This is the turning head of a motor that spins clockwise, seen from above, at 25,000 rpm: it joins the magnet ring and shaft to a propeller and passes on 0.03 N m and 2.8 N of lift. Heights are from the arm's face: the shaft's 2.012 mm end occupies 11.5 to 17.5 mm, the magnet ring has a 16.1 mm counterbore from 10.8 mm up to its top at 12.7 mm, and coils reach 12.1 mm between radii of 4.1 and 5.7 mm. The propeller, with a 5.03 mm bore and a 6.5 mm high hub, rests at 15.5 mm under an M5 nut with at least 4.6 mm of full thread. Air must leave through the head; 4,000 are made a year.

Shaft bore, ring spigot and propeller stud must share one axis at 25,000 rpm, so one piece carries all three. It is turned from 7075-T6, chosen because the stud is bored for the shaft and still has to take the nut and knocks.

The 2.000 bore gives 0.012 of press on the shaft. A 16.07 spigot centres the ring with 0.03 for glue. The roof's underside is at 13.1, 1 mm above the coils.

The stud is 5 across and 10.6 long, so 4.1 mm stands above the hub for the nut. Only its upper 6.6 is threaded, and the plain foot centres the propeller. The thread is left-handed: on a clockwise rotor, drag then tightens the nut.

Five curved windows, 2.7 wide, let the air out. The spokes between them are 1.1 mm at their narrowest and carry about 0.03 / 0.00585 / 5 = 1 N each.

CAD program (build123d, mm):

```python
"""Bell CW. Drawn at its height over the arm's face. The stud's M5 thread is left-handed on clockwise rotors."""

import math
from build123d import *

DRILL_POINT = 140
LEAD_IN = 0.2
STATOR_H = 6
STATOR_Z = 5
GLUE_GAP = 0.03
SHAFT_D = 2
SHAFT_IN_BELL = 6
SHAFT_ROOM = 0.8
SHOULDER_T = 0.5
BELL_D = 17.7
RING_BORE = 16.1
RING_H = 8.5
RING_Z = 4.2
BELL_RIM_Z, BELL_CROWN_Z, BELL_ROOF_Z, BELL_HUB_D, BELL_CHAMFER, SPIGOT_WALL = 13.2, 14.8, 13.1, 4.4, 0.3, 0.8
SEAT_D = 8.6
SEAT_Z = 15.5
STUD_D = 5
STUD_L = 10.6
STUD_CHAMFER = 0.6
WINDOWS, WINDOW_W, WINDOW_AT, WINDOW_ARC = 5, 2.7, 5.85, 34
TUBE_TOP = STATOR_Z + STATOR_H
BELL_HUB_Z = TUBE_TOP + SHOULDER_T


def point_depth(d):
    return d / 2 / math.tan(math.radians(DRILL_POINT / 2))


def section(*points):
    """The half section of a round piece, as (radius, height)."""
    with BuildSketch(Plane.XZ) as sketch:
        Polygon(*points, align=None)
    return sketch.sketch


spigot, ring_top, hub, top = (RING_BORE - GLUE_GAP) / 2, RING_Z + RING_H, BELL_HUB_Z, SEAT_Z + STUD_L
bore, floor = SHAFT_D / 2, hub + SHAFT_IN_BELL + SHAFT_ROOM
profile = section((bore + LEAD_IN, hub), (BELL_HUB_D / 2, hub), (BELL_HUB_D / 2, BELL_ROOF_Z), (spigot - SPIGOT_WALL, BELL_ROOF_Z),
                  (spigot - SPIGOT_WALL, TUBE_TOP), (spigot - LEAD_IN, TUBE_TOP), (spigot, TUBE_TOP + LEAD_IN), (spigot, ring_top), (BELL_D / 2, ring_top),
                  (BELL_D / 2, BELL_RIM_Z), (BELL_D / 2 - BELL_CHAMFER, BELL_RIM_Z + BELL_CHAMFER), (SEAT_D / 2, BELL_CROWN_Z), (SEAT_D / 2, SEAT_Z), (STUD_D / 2, SEAT_Z),
                  (STUD_D / 2, top - STUD_CHAMFER), (STUD_D / 2 - STUD_CHAMFER, top), (0, top), (0, floor + point_depth(2 * bore)), (bore, floor), (bore, hub + LEAD_IN))
with BuildPart() as bell:
    revolve(profile, Axis.Z)
    with BuildSketch(Plane.XY.offset(BELL_ROOF_Z - 0.5)):
        for k in range(WINDOWS):
            with BuildLine(mode=Mode.PRIVATE) as path:
                CenterArc((0, 0), WINDOW_AT, 360 * k / WINDOWS - WINDOW_ARC / 2, WINDOW_ARC)
            SlotArc(path.edge(), WINDOW_W)
    extrude(amount=SEAT_Z - BELL_ROOF_Z + 0.5, mode=Mode.SUBTRACT)

result = bell.part
```
